In a cable-pulled prosthetic hand, a sliding bar must lift two push links through this lever, which turns on a fixed 4 mm pin. From that pin, the bar's 3 mm pin moves on an upright line 25.4 mm away, from 31.5° below level to 22.9° above, and carries a 5 mm square bronze block, 3 mm thick, that can slide along the lever. The links' 3.45 mm pivot sits 11.5 mm from the fulcrum, 36.5° above the line to the bar's pin. Plates on both sides leave 3.2 mm between them, and a 4.8 mm cable ball hangs centred 9.2 mm above the bar's pin. A hard tug lifts the block with 240 N and loads the links' pivot with 770 N. Sweat and splashes reach it. Twenty a year.

The block's distance from the fulcrum changes from 25.4 to 29.7 mm, so the lever ends in an open fork, 5.05 mm wide, in which the block slides. The pull bears on the upper prong. With the hand open that is 240 / cos 31.5° = 281 N, 8.5 mm from the fork's bottom; on a root 3.3 mm high and 3 mm thick it makes 450 MPa. Hard-rolled 301, yielding at about 950 MPa, carries this, and annealed stainless would not.

The upper prong tapers toward its tip to pass under the cable's ball. The lower one sees only the return spring's force and is 1.5 mm high. The fork's 1.6 mm corners end just short of the block's nearest position.

The outline is laser-cut from 3 mm sheet, which leaves 0.1 mm a side between the plates. Both holes are reamed, and the fork is milled to size because the block slides on its faces.

The part in OpenSCAD (millimetres):

```openscad
// Lever.

$fn = 96;

PIN_PLAY = 0.05;
LEAD = 0.4;  // added to the radius of the eye round the links' pivot
SHEET = 3;
PUSH_RIVET = [3.5, 2.5];
FULCRUM_D = 4;
LEVER_PIN = 11.5 * [cos(143.5), sin(143.5)];
LEVER_R = 4;
LEVER_L = 32;
SHOE = 5;
FORK_END = 21.2;  // the bottom of that fork, from the fulcrum, and its corners
FORK_R = 1.6;
PRONG_TOP = 5.8;  // its upper prong bears the pull, and passes under the cable's ball
PRONG_TIP = 3.8;
TIP_R = 0.6;
PUSH_EYE_R = 3;

LEVER_SLOT = SHOE + PIN_PLAY;
LEVER_HOLES = [[[0, 0], FULCRUM_D + PIN_PLAY], [LEVER_PIN, PUSH_RIVET[0]]];
eps = 0.01;

// Rounds the outer corners of a profile.
module round_corners(r) {
    offset(r = r) offset(delta = -r) children();
}

// Circles, each a centre and a radius, and the tangents from one to the next.
module strip(rounds) {
    for (i = [0 : len(rounds) - 2])
        hull()
            for (c = [rounds[i], rounds[i + 1]])
                translate(c[0]) circle(c[1]);
}

// Round holes, each a centre and a diameter.
module pierce(holes) {
    for (h = holes)
        translate([h[0].x, h[0].y, -eps])
            cylinder(d = h[1], h = SHEET + 2 * eps);
}

module fork() {
    round_corners(TIP_R)
        difference() {
            // the right end runs on by TIP_R, so that its rounding stays inside the fulcrum's eye
            polygon([
                [TIP_R, -LEVER_R],
                [TIP_R, 0],
                LEVER_PIN,
                [LEVER_PIN.x, PRONG_TOP + 1],
                [-FORK_END, PRONG_TOP],
                [-LEVER_L, PRONG_TIP],
                [-LEVER_L, -LEVER_R]
            ]);
            round_corners(FORK_R)
                translate([-2 * LEVER_L, -LEVER_SLOT / 2])
                    square([2 * LEVER_L - FORK_END, LEVER_SLOT]);
        }
}

difference() {
    linear_extrude(SHEET)
        union() {
            fork();
            strip([[[0, 0], LEVER_R], [LEVER_PIN, PUSH_EYE_R + LEAD]]);
        }
    pierce(LEVER_HOLES);
}
```
